Customers bolt their tools to this part. It must offer the face of ISO 9409-1-31.5-4-M5: 40 h8 outside, a 20 H7 recess 6 mm deep, four M5 threads on 31.5 and a 5 mm pin hole.

Behind it is the last reducer. From that reducer's output face, z = 0, the tool face lies at z = 12 mm. The reducer has a 26 mm centring recess, 1.5 mm deep, and six M3 threads on a 13 mm circle. A rubber seal lip runs on the 40 mm diameter between z = 1 and 5, inside a fixed cover that ends at z = 5. A 3 mm gauge key, laid across from that cover, must find the zero position. The cover's slot for it is 3 mm wide and 1.5 mm deep in the end at z = 5. It stands at −15°, counted from an M3 thread at 0°, with the tool's pin hole at 90°.

Loads are 12 N m of peak torque and a 4 kg tool centred 132 mm in front of the face. Polishing dust and water reach it. Make 300 a year.

A seal lip runs on the rim, and the face gets wet and sees many tool changes. Stainless 303 needs no coating that the lip would wear through, and it holds M5 threads well. The part is turned from bar, then drilled, tapped and reamed. Turning leaves a fine spiral that would carry water under the lip, so the rim from z = 1 to 5 is plunge-ground last, to Ra 0.2 to 0.8 µm.

A 25.98 mm spigot, 1.5 mm long, centres it on the reducer. The six M3 screws must go through the tool's own recess: on a 13 mm circle their 6 mm counterbores reach 19 mm, just inside the 20 mm recess. At 12 N m each carries 12 / (0.0065 × 6) = 310 N by friction, which class 12.9 screws can hold.

The middle stays closed but for those screw holes. The M5 threads are 8 mm deep and the pin hole 7, so neither breaks through the 12 mm of flange.

The zero slot is 3 mm wide and runs 6 mm back from the tool face. It ends at z = 6, 1 mm short of the seal. It is a half-round groove, 1.5 mm deep, so a square key does not enter it: the key needs a nose rounded to 1.5 mm radius, at least 2.5 mm above its foot in the cover's slot.

The model, in build123d:

```python
"""Tool flange. Mates with tools to ISO 9409-1-31.5-4-M5."""

import math
from types import SimpleNamespace as Sizes
from build123d import *

FLANGE_AT = 78
LEAD_IN = 0.5
PLAY = 0.02  # off the spigot of each pilot
CLEAR = {3: 3.4, 4: 4.5, 5: 5.5, 8: 9}
COUNTERBORE = {3: 6, 4: 8, 5: 10}
MARK = Sizes(wide=3, deep=1.5)  # zero slots for the gauge key
UNIT_J6 = Sizes(size=14, ratio=50, od=68, ft=11, pcd=60, n=12, m=3, pilot=48, nose=46, nose_high=7, out_z=19, out_d=36, out_pcd=13, out_n=6, out_m=3, out_pilot=26)
UNIT_SPIGOT = 1.5
J6_UNIT_AT = 47
TOOL_FLANGE = Sizes(d=40, recess=20, recess_deep=6, pcd=31.5, m=5, deep=8, pin=5, pin_deep=7)  # ISO 9409-1-31.5-4-M5
J6_MARK = Sizes(angle=-15, long=6)
ADD = Mode.ADD
CUT = Mode.SUBTRACT
PLAN = Plane.XY
CENTRE = [(0, 0)]


def polar(r, angle, about=(0, 0)):
    return about[0] + r * math.cos(math.radians(angle)), about[1] + r * math.sin(math.radians(angle))


def circle_of(pcd, count, start=0, about=(0, 0)):
    return [polar(pcd / 2, start + k * 360 / count, about) for k in range(count)]


def outline(points, radius=0, grow=0):
    with BuildSketch() as sketch:
        with BuildLine():
            Polyline(*points, close=True)
        make_face()
        if grow:
            offset(amount=grow, kind=Kind.INTERSECTION)
        if radius:
            fillet(sketch.vertices(), radius)
    return sketch.sketch


def discs(d, at=CENTRE):
    with BuildSketch() as sketch:
        with Locations(*at):
            Circle(d / 2)
    return sketch.sketch


def slot(a, b, wide):
    with BuildSketch() as sketch:
        SlotCenterPoint(((a[0] + b[0]) / 2, (a[1] + b[1]) / 2), b, wide)
    return sketch.sketch


def prism(sketch, plane, start, end, mode=ADD, taper=0):
    """Extrudes the sketch from one height over the plane to another."""
    return extrude(plane.offset(start) * sketch, amount=abs(end - start), dir=plane.z_dir * math.copysign(1, end - start), taper=taper, mode=mode)


def holes(d, plane, start, end, at=CENTRE):
    prism(discs(d, at), plane, start, end, CUT)


def chamfered(points, size=LEAD_IN):
    """A turned profile (radius, height), anticlockwise, with its square outside corners broken."""
    result = []
    for before, corner, after in zip(points[-1:] + points, points, points[1:] + points[:1]):
        a, b = Vector(corner) - Vector(before), Vector(after) - Vector(corner)
        if corner[0] > 0 and a.normalized().cross(b.normalized()).Z > 0.99 and min(a.length, b.length) > 2.5 * size:
            result += [tuple(Vector(corner) - a.normalized() * size)[:2], tuple(Vector(corner) + b.normalized() * size)[:2]]
        else:
            result.append(corner)
    return result


def stepped(outside, inside, size=LEAD_IN):
    """A turned profile from two lists of (diameter, from, to), both with rising heights."""
    points = [(d / 2, z) for d, a, b in outside for z in (a, b)] + [(d / 2, z) for d, a, b in reversed(inside) for z in (b, a)]
    return chamfered(points, size) if size else points


def turned(profile, mode=ADD, plane=PLAN):
    """Revolves a profile of (radius, height) about the plane's normal."""
    revolve(plane * (Plane.XZ * outline(profile)), axis=Axis(plane.origin, plane.z_dir), mode=mode)


FLANGE_MARK = [polar(TOOL_FLANGE.d / 2 + r, J6_MARK.angle) for r in (0, 4)]
J6_OUTPUT = J6_UNIT_AT + UNIT_J6.out_z
FLANGE_LONG = FLANGE_AT - J6_OUTPUT
FLANGE_GRIP = 3
TOOL_SCREWS, TOOL_PIN = circle_of(TOOL_FLANGE.pcd, 4, 45), [polar(TOOL_FLANGE.pcd / 2, 90)]
TOOL_FLANGE_PROFILE = stepped(
    [(UNIT_J6.out_pilot - PLAY, -UNIT_SPIGOT, 0), (TOOL_FLANGE.d - PLAY, 0, FLANGE_LONG)],
    [(0, -UNIT_SPIGOT, FLANGE_LONG - TOOL_FLANGE.recess_deep), (TOOL_FLANGE.recess, FLANGE_LONG - TOOL_FLANGE.recess_deep, FLANGE_LONG)])

with BuildPart() as flange:
    turned(TOOL_FLANGE_PROFILE)
    holes(CLEAR[UNIT_J6.out_m], PLAN, -UNIT_SPIGOT, FLANGE_LONG, circle_of(UNIT_J6.out_pcd, UNIT_J6.out_n))
    holes(COUNTERBORE[UNIT_J6.out_m], PLAN, FLANGE_GRIP, FLANGE_LONG, circle_of(UNIT_J6.out_pcd, UNIT_J6.out_n))
    holes(TOOL_FLANGE.m, PLAN, FLANGE_LONG, FLANGE_LONG - TOOL_FLANGE.deep, TOOL_SCREWS)
    holes(TOOL_FLANGE.pin, PLAN, FLANGE_LONG, FLANGE_LONG - TOOL_FLANGE.pin_deep, TOOL_PIN)
    prism(slot(*FLANGE_MARK, MARK.wide), PLAN, FLANGE_LONG, FLANGE_LONG - J6_MARK.long, CUT)

result = flange.part
```
